Under a rover's floor sits a gear housing, open at the bottom for assembly. Close it, so that thrown sand stays out and grease stays in.

Measure from the point where the gear axes cross. The housing's bottom face lies 26 mm below it and is 86 mm square with 10 mm corner radii. The opening in it is 78.2 mm square at that face, with 21 mm corner radii. M3 threads, 7.5 mm deep, wait at (±36.5, ±36.5). The gears turn slowly and reach down to 23.6 mm. No gear force comes on the cover, only sand and the odd light scrape. It should come off with a hex key, and add as little depth as you can. Four a year.

Nothing loads this piece, so a flat sheet does the job. It is laser cut from 5052, 2 mm thick, with no machining.

The gears stop 2.4 mm short of the housing's face, so the inside can stay flat and needs no dish. The outline repeats the housing's 86 mm square with its 10 mm corners: the sheet then covers the full rim, 3.9 mm wide along the sides, and leaves no edge standing out to catch on stones.

Four 3.4 mm holes meet the threads in the corners, where the opening's large radii leave the most metal. Low button heads keep the added depth small.

There is no gasket. The two flat faces keep thrown sand out and thick grease in, but they don't make a dust-tight joint.

CAD program (build123d, mm):

```python
"""Differential cover.  z = 0 is its lower, outer face, 28 mm below the point where the gear axes cross; z points up, toward the gears.  DIFF_COVER_HOLES are the housing's threads, measured from that point."""

from dataclasses import dataclass
from build123d import *

UP = (0, 0, 1)
CLEAR = {2: 2.2, 2.5: 2.7, 3: 3.4, 4: 4.5}


@dataclass(frozen=True)
class Holes:
    """Like holes: their mouths, the way the drill goes, diameter and depth; "plain", "tap" or "ream"; a counterbore or countersink."""

    at: list
    way: tuple
    d: float
    depth: float
    kind: str = "plain"
    through: bool = True
    counterbore: tuple = None
    countersink: float = None

    def places(self, lift=0):
        return [Plane(Vector(p) - Vector(self.way) * lift, z_dir=-Vector(self.way)).location for p in self.at]


def tapped(at, way, m, depth, through=False):
    return Holes(at, way, m, depth, "tap", through)


def corners(x, y, z):
    return [(-x, -y, z), (x, -y, z), (x, y, z), (-x, y, z)]


DIFF_W = 86
DIFF_R = 10
DIFF_DEPTH = 26
COVER_T = 2
DIFF_SCREW = 36.5
DIFF_COVER_HOLES = tapped(corners(DIFF_SCREW, DIFF_SCREW, -DIFF_DEPTH), UP, 3, 7.5)


def round_holes(points, d):
    """Takes round holes out of the sketch being built."""
    with Locations(*[p[:2] for p in points]):
        Circle(d / 2, mode=Mode.SUBTRACT)


with BuildPart() as cover:
    with BuildSketch():
        RectangleRounded(DIFF_W, DIFF_W, DIFF_R)
        round_holes(DIFF_COVER_HOLES.at, CLEAR[3])
    extrude(amount=COVER_T)

result = cover.part
```
